Inside a toy's hand controller a water cylinder swings on two 4 mm trunnions, and this part carries the front one. Seen from behind, with the controller's centre line and the table as datum, the trunnion lies 27.5 mm to the side and 33.5 mm up; the part stands between a floor and a deck of 3 mm board, centred 5.5 and 36.5 mm up, which each offer it a slot for a tab reaching 9 mm either side of the centre line, and the deck is cut away from 15 mm outwards on the trunnion's side. The cylinder's 4 mm hose runs forward beneath the trunnion, about 30 mm to the side and 20 mm up, and must pass freely. A blocked cylinder pushes 45 N on this trunnion, downwards and outwards, and 3,000 are needed a year.

The trunnion sits almost at deck height and off to one side, so the part is an upright plate with an ear. It is laser-cut from 3 mm MDF.

The body fills the 28 mm between floor and deck and presses into both with 18 mm tabs. It is 41 mm wide, so it also props the deck.

The ear reaches out to 35 mm and up to 42 mm, through the deck's cut-out. It leaves at least 4 mm of wood round the 4.25 mm hole, in which the 4 mm trunnion turns. The pin's pressure is 45 / (4 × 3) = 3.8 MPa.

The weak section is the ear's root, where only 8.5 mm of height joins it to the body. A downward 45 N gives 45 × 6.5 / 36 mm³ = 8 MPa there, and the worst slanting push stays under 10, against 23 for the board.

The part in FreeCAD (millimetres):

```python
"""Master bracket, drawn flat: X runs from the controller's centre line toward the trunnion's side, Y up from the table."""

import FreeCAD as App
import Part
from FreeCAD import Vector

T = 3  # MDF; set to each batch's measured board, 2.8 to 3.2, it fits the body's height and the tabs' reach to floor and deck
H = T / 2
LEAD = 0.6  # lead-in radius on tabs
PIN_HOLE = 4.25
FOOT_T = 4
PLATE_Z = FOOT_T + H
DECK_Z = 36.5
MASTER_FOOT = (27.5, 33.5)
BRACKET_TAB = (-9, 9)
BRACKET_NOSE = 21


def upright_edges(shape):
    return [e for e in shape.Edges if e.BoundBox.ZLength > H]


# Takes the water cylinder's front trunnion
points = [(-20, PLATE_Z + H), (BRACKET_NOSE, PLATE_Z + H), (BRACKET_NOSE, 26.5), (35, 26.5), (35, 42), (BRACKET_NOSE, 42),
          (BRACKET_NOSE, DECK_Z - H), (-20, DECK_Z - H)]
outline = Part.makePolygon([Vector(x, y, -H) for x, y in points + points[:1]])
body = Part.Face(outline).extrude(Vector(0, 0, T))

# The corner between nose and deck stays sharp
sharp = Vector(BRACKET_NOSE, DECK_Z - H, 0)
body = body.makeFillet(1.5, [e for e in upright_edges(body) if e.CenterOfMass.distanceToPoint(sharp) > 0.1])

tab = Part.makeBox(BRACKET_TAB[1] - BRACKET_TAB[0], DECK_Z - PLATE_Z + T, T, Vector(BRACKET_TAB[0], PLATE_Z - H, -H))
tab = tab.makeFillet(LEAD, upright_edges(tab))

hole = Part.makeCylinder(PIN_HOLE / 2, T + 2, Vector(*MASTER_FOOT, -H - 1))

result = body.fuse(tab).removeSplitter().cut(hole)
Part.show(result)
```
